Please design the cap for the disinfectant tank of our robot. People open it daily with gloves on and wipe the deck round it, so nothing may stand above the deck.

The filler neck is HDPE. Measured down from the deck: a recess 69 mm across and 11.6 mm deep, ending on a flat seat, and below that a 56 x 3 mm internal thread, 25 mm long. An O-ring, 60 mm inside with a 2 mm cord, lies on the seat and must be squeezed by about a fifth, however hard the cap is turned.

The tank feeds by gravity, and is drained at up to 2 litres a minute with the cap on, so air has to get in. Liquids: dilute hydrogen peroxide and hypochlorous acid. No tools for opening. We need 300 a year.

Since nothing may stand proud, the grip has to be sunk in. Two finger pockets, 40 x 18 mm and 7 mm deep, leave a bar 8 mm thick across the middle, by which the cap is turned.

The cap is turned from PP rod, which both liquids leave alone; at 300 a year a thread this coarse is cheaper to cut than to mould. The head is 68 mm across and 10 mm thick, flush with the deck. Under it a shoulder 61.5 mm across stands 1.6 mm lower and bottoms on the neck's seat. It stops the squeeze at 19 per cent of the O-ring's cord. A shoulder of 60 mm wouldn't hold the ring, which is also 60 mm inside: left on the seat when the cap comes off, the ring could lie 2.5 mm off centre, and the shoulder's square edge would then pinch it. At 61.5 mm the shoulder stretches the ring by 2.5 per cent, so that it stays on the cap.

The thread starts below a 5 mm relief and is 11 mm long, between three and four turns. A 2.5 mm hole through the middle of the bar lets air in. At 2 litres a minute the air passes at about 7 m/s, which costs less than 10 mm of liquid head. The hole can also let splashes out, and wiping water in. At the bottom of a pocket, which can gather nearly 5 ml of that water, it would run all of it into the tank. In the bar its mouth lies 7 mm above the pockets' floors, and what they gather stays there to be wiped out.

The part in build123d (millimetres):

```python
"""Filler cap. Two finger pockets leave a grip; a fine hole lets air into the tank."""

from build123d import *

FILLER_THREAD = 56
CAP_D, CAP_T, CAP_THREAD_L, CAP_RELIEF, CAP_GAP, VENT_D = 68, 10, 16, 5, 1.6, 2.5
SHOULDER_D = 61.5  # it stretches the O-ring, which is 60 inside, and so keeps it on the cap


def section(*points, plane=Plane.XZ):
    """A section through these corners; a third number chamfers a corner, or rounds it if it is negative."""
    with BuildSketch(plane) as shape:
        Polygon(*[p[:2] for p in points], align=None)
        for x, y, size in (p for p in points if len(p) == 3):
            corner = shape.vertices().sort_by_distance((x, y, 0))[0]
            chamfer(corner, size) if size > 0 else fillet(corner, -size)
    return shape.sketch


def circles(diameter, places, plane=Plane.XY):
    with BuildSketch(plane) as holes:
        with Locations(*places):
            Circle(diameter / 2)
    return holes.sketch


def oblong(size, radius, at=(0, 0), plane=Plane.XY):
    with BuildSketch(plane) as shape:
        with Locations(at):
            RectangleRounded(size[0], size[1], radius)
    return shape.sketch


THROUGH = dict(amount=600, both=True, mode=Mode.SUBTRACT)
GRIP_POCKET, GRIP_DEPTH, GRIP_Y = (40, 18), 7, 13


def cap_section():
    r, thread, shoulder = CAP_D / 2, FILLER_THREAD / 2, -CAP_T - CAP_GAP
    return section((0, 0), (r, 0, 1), (r, -CAP_T), (SHOULDER_D / 2, -CAP_T), (SHOULDER_D / 2, shoulder), (thread - 2, shoulder), (thread - 2, shoulder - CAP_RELIEF),
                   (thread, shoulder - CAP_RELIEF), (thread, shoulder - CAP_THREAD_L, 2), (0, shoulder - CAP_THREAD_L))


def finger_pocket(side):
    return oblong(GRIP_POCKET, 8, (0, side * GRIP_Y))


with BuildPart() as cap:
    revolve(cap_section(), Axis.Z)
    for k in (-1, 1):
        extrude(finger_pocket(k), -GRIP_DEPTH, mode=Mode.SUBTRACT)
    extrude(circles(VENT_D, [(0, 0)]), **THROUGH)  # through the bar, above the water that the pockets gather

result = cap.part
```
